A tank cleaning robot trails on one swivelling wheel. This part is the swivel's axle: it joins the wheel's fork to a plastic bearing block under the deck, and turns with the fork.

Heights are on the swivel axis, from the fork's upper face.
- Fork: a flat web 27 mm wide and 2 mm thick, with a 6.6 mm hole on the axis.
- Block: underside at 3 mm, a 12 mm bore up to 27.5 mm, then a 20 mm recess up to the deck at 34.5 mm.
- The stem must turn endlessly and stay in the block when the robot is lifted.
- Load: about 40 N upward from the wheel, 24 mm off the axis, and as much sideways at the floor, 86 mm down.
- Chlorinated water, no grease.
- 20 a year.

The stem has to turn freely in a plastic bore under water, so I turn it from 316 bar and let the block be the bearing. The shank is 11.8 mm in the 12 mm bore, which leaves 0.2 mm for water and grit.

A collar 22 mm across and 3 mm thick fills the space between fork and block. It carries the thrust and gives the fork a broad seat. The shank ends at 27.8 mm, 0.3 mm above the floor of the recess. A large washer screwed on its end therefore clamps on the stem and not on the block, and holds the stem in with 0.3 mm of float.

Both ends are tapped M6, 10 mm deep, so the same size of screw holds the washer above and the fork below. At the threaded section a 40 N side load at the floor makes 40 x 89 / 150 = 24 MPa, so the bearing sets the diameter and strength does not.

The part in FreeCAD (millimetres):

```python
"""Caster stem."""

import FreeCAD as App
import Part
from FreeCAD import Vector
from math import radians, tan

PITCH = {2: 0.4, 2.5: 0.45, 3: 0.5, 4: 0.7, 5: 0.8, 6: 1, 12: 1.5}  # ISO 261
TAP_DRILL = {2.5: 2.05, 3: 2.5, 4: 3.3, 5: 4.2, 6: 5, 12: 10.5}
UP = Vector(0, 0, 1)
DOWN = Vector(0, 0, -1)


def tapped(at, along, size, depth):
    """A blind tapped hole, drilled two pitches deeper than its thread; the thread is drawn at its major diameter."""
    d = TAP_DRILL[size]
    drill_depth = depth + 2 * PITCH[size]
    start = at - along * 0.5
    thread = Part.makeCylinder(size / 2, depth + 0.5, start, along)
    bore = Part.makeCylinder(d / 2, drill_depth + 0.5, start, along)
    tip = Part.makeCone(d / 2, 0, d / 2 / tan(radians(59)), at + along * drill_depth, along)
    return thread.multiFuse([bore, tip]).removeSplitter()


STEM_D = 12
STEM_COLLAR = 3
STEM_TOP = 27.8
CASTER_STEM = [(22, 0, 0.5), (22, STEM_COLLAR, 0.3), (STEM_D - 0.2, STEM_COLLAR), (STEM_D - 0.2, STEM_TOP, 0.5), (0, STEM_TOP), (0, 0)]
STEM_THREADS = [tapped(Vector(0, 0, 0), UP, 6, 10), tapped(Vector(0, 0, STEM_TOP), DOWN, 6, 10)]


def half_section(points):
    """The half section of a turned piece, with its chamfers."""
    corners = [Vector(p[0] / 2, 0, p[1]) for p in points]
    outline = []
    for i, p in enumerate(points):
        corner = corners[i]
        if len(p) > 2:
            for neighbour in (corners[i - 1], corners[(i + 1) % len(corners)]):
                outline.append(corner + (neighbour - corner).normalize() * p[2])
        else:
            outline.append(corner)
    return Part.Face(Part.makePolygon(outline + [outline[0]]))


piece = half_section(CASTER_STEM).revolve(Vector(0, 0, 0), Vector(0, 0, 1), 360)
for hole in STEM_THREADS:
    piece = piece.cut(hole)

result = piece.removeSplitter()
Part.show(result)
```
